- The left-hand beam of an instrument rack on a climbing robot; crews must be able to move instruments along it without drilling.
- Datum: its front end.
- Underneath: M5 deck screws at 37, 182 and 292, and a hanging microphone bar at 575.
- Inner side: cross members at 12.7, 267 and 367, and a post at 530. The first is joined by a plate on top. The other two carry M6 button screws in their ends, whose heads must be held by the rail and tightened with a 4 mm key.
- On top: a power strip from 170 to 402, tied on.
- Load: 90 N of payload near 267, at any heading.
- 10 a year.

Fixings are wanted on three sides, and they will move. That calls for slotted profile: one-inch square 6063-T6 with a 6.5 mm slot in every face takes T-nuts anywhere. A plain tube would need new holes for each change.

The slot also makes the cross-member joints. The M6 heads slide along inside it, so the rail simply pushes over them from the end. To tighten them, I drill 5.5 mm right through the rail at 267 and 367, in line with the screws, and the key reaches in from outside. The front member needs no hole, since its plate is screwed from above.

At 615 mm the rail runs 40 mm past the microphone bar's screw, which leaves slot for shifting it back. Sawing and two holes are all the work.

CAD program (CadQuery, mm):

```python
"""Left rail."""

import cadquery as cq

CLEAR = {3: 3.4, 4: 4.5, 5: 5.5, 6: 6.6, 8: 9, 10: 11}
TAP_DRILL = {3: 2.5, 4: 3.3, 5: 4.2, 6: 5}
RAIL, SLOT_W, SLOT_LIP, SLOT_ROOM, RAIL_CORE, RAIL_EDGE = 25.4, 6.5, 2.2, 14.4, 9, 1.5
HALF = RAIL / 2
RAIL_FRONT = 182
LEFT_REAR = -433
CROSS_Y = (RAIL_FRONT - HALF, -85, -185)


def rail(length):
    lip, room, core = HALF - SLOT_LIP, SLOT_ROOM / 2, RAIL_CORE / 2
    half_slot = [(HALF + 1, SLOT_W / 2), (lip, SLOT_W / 2), (lip, room), (room + 1.6, room), (core, core - 1.6)]
    slot = (
        cq.Workplane("XY")
        .polyline(half_slot + [(x, -y) for x, y in reversed(half_slot)])
        .close()
        .extrude(length)
    )
    body = (
        cq.Workplane("XY")
        .rect(RAIL, RAIL)
        .extrude(length)
        .edges("|Z")
        .fillet(RAIL_EDGE)
        .faces(">Z")
        .workplane(origin=(0, 0, length))
        .hole(TAP_DRILL[6])
    )
    for angle in (0, 90, 180, 270):
        body = body.cut(slot.rotate((0, 0, 0), (0, 0, 1), angle))
    return body


KEY_HOLES = [RAIL_FRONT - y for y in CROSS_Y[1:]]  # for the key of the cross members' end screws
length = RAIL_FRONT - LEFT_REAR

key_bores = (
    cq.Workplane("YZ", origin=(-HALF, 0, 0))
    .pushPoints([(0, z) for z in KEY_HOLES])
    .circle(CLEAR[5] / 2)
    .extrude(RAIL)
)

result = rail(length).cut(key_bores)
```
